Where a round 3 mm two-core cable leaves the motor case of a toy car, it needs protection from tugs and sharp bends. Children will pick up the 340 g car by this cable and swing it, so reckon with 10 N.

The case has a hole of 5.2 mm, 3.2 mm deep through wall and collar. It is split across the middle, so your part can be laid in before the halves close. Take the cable's axis as datum, with the outer end of the hole as zero height. Inside the case there is 11 mm between two ribs. At right angles to that, the motor's rear face is 2 mm from the axis on one side, and 9 mm is free on the other. From 6.2 mm below zero, the motor's rear boss stands out from that face as far as the axis. Outside, the cable bends in any direction; nothing limits you there except looks.

Quantity: 80,000 a year. The cable's jacket is a soft thermoplastic.

The pull should go into the case and not into the soldered cores. So the relief is moulded straight on to the cable, in TPE that bonds to the jacket, and has a flange inside the case. The flange is 11 x 6 mm and 2.5 mm thick. It fills the width between the ribs, so the cable cannot twist. The motor leaves only 2 mm on one side, so the flange is set 1.2 mm off the axis and clears it by 0.2 mm. Its inner end lies 5.75 mm below zero, 0.45 mm short of the motor's boss. Some 45 mm² of it bears on the wall, so 10 N is only 0.2 MPa.

A neck of 5.2 mm fills the hole. Outside, the sleeve starts at 7.6 mm diameter, which covers the hole's edge, and tapers to 5.8 mm over 11.5 mm, so it gets softer towards its end. Three pairs of slots 1.1 mm wide are cut in from opposite sides, each pair turned by 90 degrees from the last. Each leaves a web 4.2 mm wide round the cable, so the sleeve bends both ways.

The model, in CadQuery:

```python
"""Strain relief. Moulded on to the cable's jacket. Its flange lies inside the case, partly behind the half on the motor's side (-Y) and mostly behind the other, and takes the cable's pull."""

import cadquery as cq

CASE_WALL = 1.6
RELIEF_AT, RELIEF_R, RELIEF_COLLAR, RELIEF_NECK_R, RELIEF_HEIGHT = 11, 3.8, 1.2, 2.6, 11.5
RELIEF_TOP_R, RELIEF_SLOTS, RELIEF_SLOT, RELIEF_WEB = 2.9, (4, 6.5, 9), 1.1, 4.2
ANCHOR_WIDTH, ANCHOR_LENGTH, ANCHOR_THICK = 11, 6, 2.5  # the relief's flange inside the case
CABLE_D = 3
MOTOR_FACE = 38
CAN_LENGTH = 25

CAN_BACK = MOTOR_FACE - CAN_LENGTH

RELIEF_GRIP = RELIEF_COLLAR + CASE_WALL + 0.45
ANCHOR_AT = ANCHOR_LENGTH / 2 - (CAN_BACK - 0.2 - RELIEF_AT)  # off the cable's axis, clear of the motor

relief = (
    cq.Workplane("XZ")
    .polyline([
        (0, -RELIEF_GRIP),
        (RELIEF_NECK_R, -RELIEF_GRIP),
        (RELIEF_NECK_R, 0),
        (RELIEF_R, 0),
        (RELIEF_TOP_R, RELIEF_HEIGHT),
        (0, RELIEF_HEIGHT),
    ])
    .close()
    .revolve(360, (0, 0), (0, 1))
    .faces(">Z")
    .edges()
    .fillet(0.4)
)

anchor = (
    cq.Workplane("XY", origin=(0, ANCHOR_AT, -RELIEF_GRIP))
    .rect(ANCHOR_WIDTH, ANCHOR_LENGTH)
    .extrude(-ANCHOR_THICK)
    .edges("|Z")
    .fillet(0.5)
)
relief = relief.union(anchor)

for k, z in enumerate(RELIEF_SLOTS):  # crossed slots let it bend
    slots = (
        cq.Workplane("XY", origin=(0, 0, z))
        .polarArray((RELIEF_WEB + RELIEF_R) / 2, 90 * k, 360, 2)
        .box(RELIEF_R, 2 * RELIEF_R, RELIEF_SLOT)
    )
    relief = relief.cut(slots)

result = relief.faces("<Z").workplane(origin=(0, 0, 0)).hole(CABLE_D)
```
